Technicians change soldering tips several times a week, and this is the part they undo with their fingers while the iron is still warm.

It slides on from the front over a steel sleeve of 12 mm diameter and pulls the sleeve's end flange, 13.6 mm across and 1 mm thick, back against a brass body. The body's outside thread is M15 × 1 and runs from the flange's rear face to 5.5 mm behind it. A spring inside pushes the sleeve forward with 28 N, all of which comes to this part. Another clamp begins 7 mm behind the flange, so finish before that. The sleeve in front is hot; the grip should not be. We'll use 400 a year plus spares.

A cool grip calls for a poor heat conductor, and 28 N is a small load, so the nut is phenolic laminate rather than metal. It is turned from rod, and the flutes are milled.

The front lip is 1.5 mm thick with a 12.2 mm hole, which passes the sleeve and catches the flange. The contact ring, 12.2 to 13.6 mm, is 28 mm², so the pressure is only 1 N/mm².

Behind the lip a 2 mm relief at 15.2 mm diameter gives the threading tool room to stop and holds the flange. Five millimetres of M15 × 1 follow, of which about 4.5 mm engage. The nut is 8.5 mm long and ends 6 mm behind the flange, clear of the clamp.

Outside it is 20 mm in diameter with 24 flutes, 0.6 mm deep, for the fingers. Under the flutes 1.8 mm of wall remains.

The part in CadQuery (millimetres):

```python
"""Sleeve nut. Its origin is on the lip's front face and z runs back toward the brass body; the flange's rear face lies at z = 2.5."""

import cadquery as cq

NUT_D = 20
NUT_L = 8.5
NUT_LIP = 1.5
NUT_HOLE = 12.2
NUT_CHAMFER = 1.5
NUT_THREAD = 15
NUT_RELIEF = 2
FLUTES, FLUTE_D, FLUTE_DEPTH = 24, 2, 0.6


def half_section(points):
    """Half the section of a round piece, from (diameter, z) corners."""
    return cq.Workplane("XZ").polyline([(d / 2, z) for d, z in points]).close()


NUT_PROFILE = [(NUT_D - 2 * NUT_CHAMFER, 0), (NUT_D, NUT_CHAMFER), (NUT_D, NUT_L - 0.5), (NUT_D - 1, NUT_L)]
FLUTE_R = NUT_D / 2 - FLUTE_DEPTH + FLUTE_D / 2
RELIEF_D = NUT_THREAD + 0.2

inside = [(NUT_THREAD, NUT_L), (NUT_THREAD, NUT_LIP + NUT_RELIEF), (RELIEF_D, NUT_LIP + NUT_RELIEF), (RELIEF_D, NUT_LIP), (NUT_HOLE, NUT_LIP), (NUT_HOLE, 0)]
nut = half_section(NUT_PROFILE + inside).revolve(360, (0, 0, 0), (0, 1, 0))
flutes = cq.Workplane("XY").polarArray(FLUTE_R, 0, 360, FLUTES).circle(FLUTE_D / 2).extrude(NUT_L)

result = nut.cut(flutes)
```
